Two batteries, each 386 x 178 mm and 49 kg, stand one behind the other in a vehicle's tail. They must slide out together for service. 400 sets a year.

Datum: the pack's centre when stowed, and the floor's top.

- The bay is 401 mm wide and 375 mm long.
- The pack slides on two strips 1 mm thick and 50 mm wide, 170 mm left and right.
- Two guides stand 85 mm left and right, 108 mm behind the centre. Each has a neck 12 mm wide and 30 mm long under a 30 mm square head, which begins 4.5 mm above the floor and ends 8 mm above it. The guides come in with the tray, lying in its slots, and an M8 screw from below then fixes each to the floor. They must lead the pack, stop it after 260 mm and hold it down. The floor ends 174 mm behind the centre.
- Stowed, M6 screws from below lock it, 170 mm left and right, 138 mm behind the centre.
- 25 mm webbing ties each battery down; two webbing loops, 100 mm left and right, pull the pack out.
- The batteries stand on a 6 mm rubber mat in the tray, cut out for the guide heads' way and for the nuts of the locking screws. It keeps them 2 mm above the heads.

Drawn out fully, the pack's centre hangs 86 mm beyond the floor's end, so the tray has to be a beam as well as a box. I bend it from 3 mm S235: 396 x 368 mm with 40 mm lips on all four sides. At the floor's edge it carries about 100 N m, and with the side lips that makes some 35 MPa.

The guide heads leave 3.5 mm above the strips, so 3 mm sheet slides under them with 0.5 mm to spare. Two slots of 13 x 292 mm run along the guides' necks. Their front ends meet the guides after 260 mm, and the heads hold the slots' edges down.

Inside, the lips leave 2 mm on each side of the batteries. Slots of 32 x 6 mm in the lips take the webbing. Two clinched M6 nuts receive the locking screws. The corners are left open, which saves welding. Laser, press brake and powder coat suffice.

The part in CadQuery (millimetres):

```python
"""Battery tray.

The pack's centre, stowed, lies at y = 962 and the floor's top at z = 280; x points to the left and y to the rear.
"""

import cadquery as cq

SIDES = (-1, 1)

CLINCH = {4: 5.4, 5: 6.4, 6: 8.7}  # holes for self-clinching nuts
FLOOR_Z = 280
BATTERY_YS = (872, 1052)
BATTERY_STRAP = (20, 25)
TRAY = (396, 368)
TRAY_T = 3
TRAY_H = 40
TRAY_SLOT_Z = 305
SLIDE_X = 170
SLIDE_T = 1
PULL_XS = (-100, 100)
GUIDES = [(s * 85, 1070) for s in SIDES]
GUIDE_SIZE = 30
GUIDE_TONGUE = 12
TRAY_TRAVEL = 260
TRAY_Y, TRAY_Z = sum(BATTERY_YS) / 2, FLOOR_Z + SLIDE_T
TRAY_SCREWS = [(s * SLIDE_X, 1100) for s in SIDES]
STRAP_YS = [y + s * BATTERY_STRAP[0] for s, y in zip(SIDES, BATTERY_YS)]


def channel(wide, long):
    """A sheet bent up at both sides, with its length along y."""
    base = cq.Workplane("XY", origin=(0, TRAY_Y, TRAY_Z))
    outside = (
        base.box(wide, long, TRAY_H, centered=(True, True, False))
        .edges("|Y and <Z")
        .fillet(2 * TRAY_T)
    )
    inside = (
        base.workplane(offset=TRAY_T)
        .box(wide - 2 * TRAY_T, long, TRAY_H, centered=(True, True, False))
        .edges("|Y and <Z")
        .fillet(TRAY_T)
    )
    return outside.cut(inside)


def guide_ways(wide):
    """What the guides sweep in the tray as it is drawn out."""
    return (
        cq.Workplane("XY", origin=(0, 0, TRAY_Z))
        .pushPoints([(x, y - TRAY_TRAVEL / 2) for x, y in GUIDES])
        .rect(wide, TRAY_TRAVEL + GUIDE_SIZE + 2)
        .extrude(TRAY_T)
        .edges("|Z")
        .fillet(1)
    )


def slots(plane, places):
    """Strap slots, side by side on this upright workplane."""
    return plane.pushPoints([(at, TRAY_SLOT_Z - 3) for at in places]).slot2D(BATTERY_STRAP[1] + 7, 6)


wide, long = TRAY
tray = channel(wide, long - 20).union(
    channel(long, wide - 20).rotate((0, TRAY_Y, 0), (0, TRAY_Y, 1), 90)
)
tray = tray.cut(slots(cq.Workplane("YZ"), STRAP_YS).extrude(wide, both=True))
tray = tray.cut(slots(cq.Workplane("XZ", origin=(0, TRAY_Y, 0)), PULL_XS).extrude(-long))
tray = tray.cut(
    cq.Workplane("XY", origin=(0, 0, TRAY_Z))
    .pushPoints(TRAY_SCREWS)
    .circle(CLINCH[6] / 2)
    .extrude(TRAY_T)
)
tray = tray.cut(guide_ways(GUIDE_TONGUE + 1))

result = tray
```
